A robot's connector box has a service window in each side wall, and this plate closes it. The wall is 3 mm steel. Measured from the middle of four M3 threads at ±38 mm across and ±50 mm up, the window is 52 wide and 84 high, with its centre 6 mm to one side. The wall is flat for 100 × 160 mm round the same middle. The plate keeps fingers and sheet offcuts away from the plugs and takes knocks from a boot or a broom; the box drains, so nothing has to be sealed. Fitters take it off by hand, in oil mist and wash-down. 800 are needed a year.

This is a guard and no seal, so a flat plate is enough. I laser-cut it from 2 mm S235, tumble it because hands meet its edges, and paint it.

At 90 × 112 mm it covers the window by 14 mm above and below and by 13 mm on the side toward which the window is shifted. It stays inside the flat part of the wall. The outline and the four 3.4 mm holes are symmetrical, so one plate fits both walls and can't be put on the wrong way round. The holes keep 4.3 mm of metal to the nearest edge, and the corners are rounded to 4 mm.

With 2 mm of plate, an M3 × 5 screw reaches through the full 3 mm of thread in the wall and doesn't stand out inside, where the cables lie.

The model, in OpenSCAD:

```openscad
// Side plate.

$fn = 96;

eps = 0.01;

CLEAR = 3.4;  // M3

SIDE_PLATE = [90, 112, 2];
SIDE_PLATE_RADIUS = 4;
SIDE_SCREW_SPOTS = corners(38, 50);

function corners(u, v) = [[u, v], [-u, v], [-u, -v], [u, -v]];

module pad(width, height, radius) {
    offset(r = radius)
        square([width - 2 * radius, height - 2 * radius], center = true);
}

module side_plate() {
    difference() {
        linear_extrude(SIDE_PLATE[2])
            pad(SIDE_PLATE[0], SIDE_PLATE[1], SIDE_PLATE_RADIUS);

        for (spot = SIDE_SCREW_SPOTS)
            translate([spot[0], spot[1], -eps])
                cylinder(d = CLEAR, h = SIDE_PLATE[2] + 2 * eps);
    }
}

side_plate();
```
